Design the crossbar that holds the two lifting rails of a forklift's inner mast together at their feet. Take x from the mast's middle, y forward from the truck's rear and z from the floor with the mast down.

- The rails are steel channels, open toward each other, from x ±107 to ±155. Their rear faces are at y 880 and they start at z 35.
- Guide rollers sit on the rails' outer sides at y 940 and z 65, and take the side force there.
- The carriage runs between the rails, so nothing may stand ahead of y 880.
- The mast rises 1,500 mm, and this bar then passes a fixed bracket whose front is at y 866.
- A pallet 100 mm off centre pushes the rail feet sideways with 1,177 N m / 0.28 m = 4.2 kN at full lift.

60 needed each year.

There are 14 mm between the rails' rear faces and the fixed bracket, and the bar has to pass through that gap. A flat plate 12 mm thick leaves 2 mm. An angle or channel would not fit.

It is laser-cut from S355, 294 mm wide and 100 mm high, and welded across the backs of the rails. Each end laps 40 mm on its rail and stops 8 mm short of the rail's outer face, which leaves a ledge for the fillet weld.

The bar starts level with the rails' feet, so its height covers the rollers' line, where the side force enters. Straight push is 4,200 / (12 × 100) = 3.5 MPa. The force enters at y 940, though, 66 mm ahead of the plate's middle, and if all of it crosses to the other rail it bends the plate with 4,200 × 66 / (100 × 12² / 6) = 116 MPa. Together that is 119 MPa, a third of S355's yield of 355 MPa. The plate then bows 0.5 mm to the rear, which leaves 1.5 mm at the bracket. The 100 mm height gives long welds that keep the rails from racking.

The corners are rounded to 5 mm, and the edges are broken by 0.3 mm.

CAD program (CadQuery, mm):

```python
"""Foot tie, drawn flat: x from the mast's middle, y up from the rails' feet (z 35 in the truck), z to the rear from the rails' rear faces (y 880)."""

import cadquery as cq

EDGE_BREAK = 0.3  # on the cut edges of plates and covers that a hand meets; sawn ends and all other cut edges are deburred

RAIL_WALL = 15
ROLLER = (45, 89.5, 30)
STUB_COLLAR = 5
PAD_T = 3.8
PAD_LIFT = 0.6
PAD_PLAY = 0.6
ROLLER_ROOM = STUB_COLLAR + ROLLER[2] + PAD_LIFT + PAD_T + PAD_PLAY
OUTER_X = 210
INNER_X = OUTER_X - RAIL_WALL - ROLLER_ROOM
FOOT_TIE_T, FOOT_TIE_H = 12, 100


def make_foot_tie(edge=EDGE_BREAK):
    tie = (
        cq.Workplane("XY")
        .box(2 * (INNER_X - 8), FOOT_TIE_H, FOOT_TIE_T, centered=(True, False, False))
        .edges("|Z")
        .fillet(5)
    )
    return tie.faces("<Z or >Z").edges().chamfer(edge) if edge else tie


result = make_foot_tie()
```
